Two of these stop the piston of an electric cylinder from turning while it slides 75 mm to and fro. Each sits in a pocket in the piston's side and runs in a greased aluminium keyway.

All heights are from the cylinder's axis. The pocket is 6 mm wide and 16 mm long with round ends; its floor is at 13.3 mm and the piston's surface at 15.2 mm. The barrel's bore is at 15.5 mm. The keyway is 6.4 mm wide and its bottom lies at 17.6 mm.

The pair resists 0.26 N m, in both directions. Twist must stay under 1 degree each way. The key has to stay in its pocket by itself while the piston is handled, and to last a million double strokes. We need 4,000 a year.

The load is small: 0.26 N m over two keys at 16 mm radius is 8 N each. Sliding life matters more, so I choose acetal, which runs well on greased aluminium. At 4,000 a year it is moulded.

The key is 6.06 mm wide, 0.06 over its pocket, so it holds by its flanks until the barrel shuts it in. It is 15.94 mm long, so the ends don't bind. In the keyway that width leaves 0.17 mm a side, or 0.6 degrees of twist.

With 3.8 mm of height the top lies at 17.1 mm, 0.5 mm short of the keyway's bottom, so only the flanks rub. About 10 mm of straight flank by 1.6 mm carries the 8 N at 0.5 MPa.

A slot 2 mm wide and 2 mm deep in the underside leaves walls of about 2 mm all round, which keeps the running faces from sinking as they cool. All outer edges are broken by 0.3 mm.

The model, in FreeCAD:

```python
"""Slider key. z = 0 is its underside, on the pocket's floor, 13.3 mm from the cylinder's axis; z points outward."""

import math

import FreeCAD as App
import Part
from FreeCAD import Vector

EDGE = 0.3  # edge break
KEY_W = 6
KEY_L = 16
KEY_H = 3.8
KEY_CORE_W, KEY_CORE_DEPTH, KEY_GRIP = 2, 2, 0.06
POCKET_DRAFT = 2


def slot(length, width, z=0):
    """Outline of a slot along x, by its overall length and width."""
    r = width / 2
    x = length / 2 - r
    return Part.Wire([
        Part.LineSegment(Vector(-x, -r, z), Vector(x, -r, z)).toShape(),
        Part.Arc(Vector(x, -r, z), Vector(x + r, 0, z), Vector(x, r, z)).toShape(),
        Part.LineSegment(Vector(x, r, z), Vector(-x, r, z)).toShape(),
        Part.Arc(Vector(-x, r, z), Vector(-x - r, 0, z), Vector(-x, -r, z)).toShape(),
    ])


key = Part.Face(slot(KEY_L - KEY_GRIP, KEY_W + KEY_GRIP)).extrude(Vector(0, 0, KEY_H))
key = key.makeChamfer(EDGE, [e for e in key.Edges if e.BoundBox.ZLength < EDGE])

core_l = KEY_L - KEY_W + KEY_CORE_W
draft = 2 * KEY_CORE_DEPTH * math.tan(math.radians(POCKET_DRAFT))
core = Part.makeLoft([
    slot(core_l, KEY_CORE_W),
    slot(core_l - draft, KEY_CORE_W - draft, KEY_CORE_DEPTH),
], True, True)

result = key.cut(core)
Part.show(result)
```
